A drone stands on three tube legs, and each needs a holder under the hub's flat lower plate. Take as datum the point where the leg's axis meets the plate's underside, with x pointing outward. The leg is a glass fibre tube, 16 mm outside and 12 inside, splayed 21° outward; its foot ends up 161 mm further out.

Four M4 screws are available at x = ±10.5, 16 either side; the outer pair runs into threads above the plate, the inner pair takes nuts. An aerial lead, up to 4.5 mm with its plug, comes up inside the tube and must pass through the plate. In a hard landing the foot is pushed up with 255 N. A broken leg should be replaceable in the field with hand tools. The drone works in rain and dust, and 150 holders are needed a year.

The landing load wants to tip the holder outward, so the flange, 44 x 42 x 5 mm, is set 5.5 mm toward the foot. Its outer edge bears on the plate 27.5 mm out. Even if the inner screws worked alone, they would see 255 N x 133 mm / 38 mm = 0.9 kN, or 0.45 kN each, which is easy for M4.

A block under the flange carries a sloping boss, 21 mm across. Its bore is 16.1 mm and holds the tube over 34 mm. One M3 bolt crosses the boss sideways, where the tube's bending stress is near zero, and undoing it frees the leg, once any aerial lead in it is unplugged. Two flats, 20 apart, seat its head and nut. A 5 mm hole runs on from the bore's floor for the aerial lead.

It is milled from 6061, flange and block square, then boss and bore on an angle plate. That needs no tooling beyond a fixture, and the black anodising stands the weather.

The part in build123d (millimetres):

```python
"""Leg socket."""

import math
from build123d import *

LOW = (Align.CENTER, Align.CENTER, Align.MIN)
DOWN = (0, 0, -1)
LEFT = (0, 1, 0)
RIGHT = (0, -1, 0)
CLEAR = {2: 2.2, 2.5: 2.9, 3: 3.4, 4: 4.5}  # ISO 273


def at_z(points, z):
    return [(x, y, z) for x, y in points]


FOLD_R = 137
FORK_POSTS = [(-20, 16), (-20, -16)]  # the outer screws' M4 threads above the plate; x counts from FOLD_R
LEG_SPLAY = 21
LEG_R = 106.5
LEG_SEAT, LEG_SHOULDER, LEG_MOUTH, LEG_BOLT, LEG_BOSS, LEG_FLATS, LEG_FIT = 6, 15, 40, 28, 21, 20, 16.1
LEG_FLANGE, LEG_FLANGE_X, LEG_BLOCK_X, LEG_BLOCK_W = (44, 42, 5), 5.5, -7.5, 22
LEG_SCREWS = [(x, y) for x in (FOLD_R + FORK_POSTS[0][0] - LEG_R, -10.5) for _, y in FORK_POSTS]  # M4
ANTENNA_HOLE = 5


def drill(points, way, d, depth):
    """Plain holes from each point along way."""
    with Locations(*[Plane(p, z_dir=way) for p in points]):
        Cylinder(d / 2, depth, align=LOW, mode=Mode.SUBTRACT)


LEG_WAY = (math.sin(math.radians(LEG_SPLAY)), 0, -math.cos(math.radians(LEG_SPLAY)))
LEG_PLANE = Plane((0, 0, 0), x_dir=LEFT, z_dir=LEG_WAY)

with BuildPart() as socket:
    with Locations((LEG_BLOCK_X, 0, 0)):
        Box(LEG_FLANGE_X + LEG_FLANGE[0] / 2 - LEG_BLOCK_X, LEG_BLOCK_W, LEG_MOUTH, align=(Align.MIN, Align.CENTER, Align.MAX))
    split(bisect_by=LEG_PLANE.offset(LEG_SHOULDER), keep=Keep.BOTTOM)
    with BuildSketch():
        with Locations((LEG_FLANGE_X, 0)):
            RectangleRounded(*LEG_FLANGE[:2], 5)
    extrude(amount=-LEG_FLANGE[2])
    with BuildSketch(LEG_PLANE.offset(LEG_SHOULDER)):
        Circle(LEG_BOSS / 2)
        Rectangle(LEG_FLATS, LEG_BOSS + 1, mode=Mode.INTERSECT)
    extrude(amount=LEG_MOUTH - LEG_SHOULDER)
    drill([Vector(LEG_WAY) * LEG_SEAT], LEG_WAY, LEG_FIT, LEG_MOUTH)
    drill([Vector(LEG_WAY) * LEG_SEAT], -Vector(LEG_WAY), ANTENNA_HOLE, 2 * LEG_SEAT)
    drill([Vector(LEG_WAY) * LEG_BOLT + (0, LEG_FLATS / 2, 0)], RIGHT, 3.2, LEG_FLATS)
    drill(at_z(LEG_SCREWS, 0), DOWN, CLEAR[4], LEG_FLANGE[2])

result = socket.part
```
